The on/off button on the back of a prosthetic hand works a small switch on the circuit board below. Heights are from the top of that switch.

- Switch: 4 N, travel 0.3 mm; it pushes the button back up.
- Cover plate: an opening 11.5 × 4.5 mm with round ends, centred over the switch. The plate's surface there is about 8.4 mm up, domed with radii of 180 mm along and 40 mm across.
- Under the opening: a chamber 13.5 × 6.5 mm, from 4.3 to 6.2 mm up. The button is put in from below and must not fall out.
- Chamber floor: a 3 mm hole, with a 5 mm seat for an O-ring of 2.5 mm bore and 1.5 mm cord. Water must not pass.
- Easy to find by touch, but a wall or table must not press it.
- 200 a year.

Small, visible and shaped to a double curve, at 200 a year: that suits resin printing, with the supports on the hidden side.

The top is a slot shape of 11 × 4 mm, which leaves 0.25 mm round it in the opening. It follows the plate's curves but lies 0.3 mm below them. A flat surface rests on the plate, while a fingertip sinks in and finds the edge.

A flange, 13 × 6 mm and 0.8 mm thick, keeps the button in. It rides 5.0 mm above the switch. That leaves 0.4 mm to the chamber's ceiling, and 0.7 mm to its floor: the 0.3 mm stroke and 0.4 mm more. So neither end of the chamber stops the stroke before the switch does.

A 2.6 mm round stem reaches down to the switch. In the 5 mm seat it leaves 1.2 mm for the 1.5 mm cord, a squeeze of 20%, which seals against splashes and still lets the stem slide when greased. But before the stem enters, the ring in its seat is open only about 2.0 mm (5 mm less two cords). A square 2.6 mm end would overlap the ring by 0.3 mm all round and could cut it on its way in, and then water would pass. So the stem's last 1 mm tapers to 1.8 mm at the end; the taper stays below the ring.

The model, in CadQuery:

```python
"""Power button. It lies below the plate's crown, where no wall or table reaches it.

x runs along the hand and z up; the top of the switch is at z = 23.4, and its middle at x = -49, y = 7.5.
"""

import cadquery as cq

SHIELD_TOP = 32.6
SHIELD_CREST_X = -42
SHIELD_R_ALONG = 180
SHIELD_R_ACROSS = 40
POWER = (-49, 7.5)
POWER_L = 11
POWER_W = 4
POWER_FLANGE = 0.8
POWER_SUNK = 0.3
POWER_Z = 28.4
STEM_D = 2.6
STEM_END_D, STEM_TAPER_L = 1.8, 1  # the O-ring is open only about 2.0 before the stem enters
DECK_TOP = 3
STANDOFF_L = 17.5
BOARD_T, BOARD_Z = 1, DECK_TOP + STANDOFF_L
SWITCH_H = 1.9


def shield_crown(lift=0.0):
    """The doubly curved top of the back plate."""
    centre = cq.Vector(SHIELD_CREST_X, 0, SHIELD_TOP + lift - SHIELD_R_ALONG)
    return cq.Workplane(
        obj=cq.Solid.makeTorus(SHIELD_R_ALONG - SHIELD_R_ACROSS, SHIELD_R_ACROSS, centre, cq.Vector(0, 1, 0))
    )


def power_outline(by=0.0):
    return cq.Workplane("XY", origin=(*POWER, POWER_Z)).slot2D(POWER_L + 2 * by, POWER_W + 2 * by)


stem_l = POWER_Z - BOARD_Z - BOARD_T - SWITCH_H
stem = (
    cq.Workplane("XZ", origin=(*POWER, BOARD_Z + BOARD_T + SWITCH_H))
    .polyline([(0, 0), (STEM_END_D / 2, 0), (STEM_D / 2, STEM_TAPER_L), (STEM_D / 2, stem_l), (0, stem_l)])
    .close()
    .revolve(360, (0, 0), (0, 1))
)

result = (
    power_outline()
    .extrude(10)
    .intersect(shield_crown(-POWER_SUNK))
    .union(power_outline(1).extrude(POWER_FLANGE))
    .union(stem)
)
```
